Each thigh and shin of a 2 kg walking robot is a parallelogram. This plate is one of the pair at its front, and the drive servo sits between the two.

Datum: the knee pivot; x to the rear, y along the link.
- Pivots at (0, 0) and (0, 130), on greased 5.25 mm journals made for a 2 mm plate with 0.3 mm of end play.
- Two M4 rods carry the servo, at (-9.6, 14.1) and (24.6, 49.9).
- A 22 mm square cable pad sticks on at (-5, 85) or (-5, 64).
- The link swings 20° each way. It must never pass a line 15 mm beyond the knee pivot, where the next link's plate begins.
- At the hip, a flat underside lies 21.5 mm over the pivot, from the pivot rearward. It can tilt 12° toward the plate, 46 mm out from the tilt axis.
- The rear link comes to x 48.
- At the far end a 5 mm lever bolt crosses the outer plate's plane, 38 mm behind the pivot and level with it. It stays there while the link swings.
- Up to 20 N on a pivot in walking.
- Either face may be inward. Eight a year, and light.

The journals ask for 2 mm, and the load is small: 20 / (5.25 x 2) = 1.9 MPa in a pivot hole. Black HIPS sheet carries that at 13 g a plate, where aluminium would weigh 34 g. I drill, ream and mill it flat.

The pivot holes are reamed to 5.3 mm and have no chamfer, so their whole length bears. The rod holes are 4.2 mm with lead-ins on both faces, because the plate is used either way round.

The rear edge runs at x 34, 9 mm behind the farther rod. Carried square to the knee end, its corner would drop 34 sin 20° + 10 cos 20° = 21 mm and hit the next plate, so it is cut off at 45°. The same cut at the far end keeps the plate under the hip's flat face, and over 3 mm clear of the lever bolt at full swing. The front edge at x -16 just takes the cable pad. Its corner at the knee drops to just under 15 mm. Towards the far end, from y 93, the front edge slopes back, so a pad at (-5, 85) overhangs it at one corner by up to 3 x 11 / 47 = 0.7 mm. That costs about 1 of the pad's 484 mm² of glue, which does no harm.

The part in build123d (millimetres):

```python
"""Front link."""

import math
from collections import namedtuple
from build123d import *

LINK = 130  # pivot centres of thigh and shin
LEAD_IN = 0.3  # at the mouth of a hole
SHEET = 2
PLATE_CORNER = 0.8
FRONT_OUTLINE = [(-16, -10), (4, -10), (34, 20), (34, 110), (4, 140), (-5, 140), (-16, 93)]
M4_RUN = 4.2
PIVOT_RUN = 5.3
LUG_PITCH = (48, 10)
LEG_SERVO_AT, LEG_SERVO_TILT = (7.5, 32), 58
SERVO_ROD_PITCH = 48.5  # the rods lie at the far side of the lug holes, so that their nuts turn clear of the case under an open spanner


def polar(r, degrees):
    return r * math.cos(math.radians(degrees)), r * math.sin(math.radians(degrees))


def on_leg_servo(along, across):
    """A point of the tilted leg servo, in the front plate's outline: along its length toward the shaft's end, and across it toward the front."""
    (a, b), (c, d) = polar(-along, LEG_SERVO_TILT), polar(across, LEG_SERVO_TILT + 90)
    return LEG_SERVO_AT[0] + a + c, LEG_SERVO_AT[1] + b + d


SERVO_RODS = [on_leg_servo(k * SERVO_ROD_PITCH / 2, k * LUG_PITCH[1] / 2) for k in (1, -1)]
Drilled = namedtuple("Drilled", "x y d faces depth reamed", defaults=((), None, False))


def drill_plate(blank, holes, low, high):
    with BuildPart() as plate:
        add(blank)
        for x, y, d, faces, depth, _ in holes:
            for face in faces or (1,):
                with Locations(Plane((x, y, high if face > 0 else low), z_dir=(0, 0, face))):
                    if faces:
                        CounterSinkHole(d / 2, d / 2 + LEAD_IN, depth, 90)
                    else:
                        Hole(d / 2)
    return plate.part


PIVOT_HOLES = [Drilled(0, along, PIVOT_RUN, reamed=True) for along in (0, LINK)]
FRONT_HOLES = PIVOT_HOLES + [Drilled(*at, M4_RUN, (1, -1)) for at in SERVO_RODS]
outline = FRONT_OUTLINE
holes = FRONT_HOLES

with BuildPart() as plate:
    with BuildSketch() as blank:
        Polygon(*outline, align=None)
        fillet(blank.vertices(), PLATE_CORNER)
    extrude(amount=SHEET / 2, both=True)

result = drill_plate(plate.part, holes, -SHEET / 2, SHEET / 2)
```
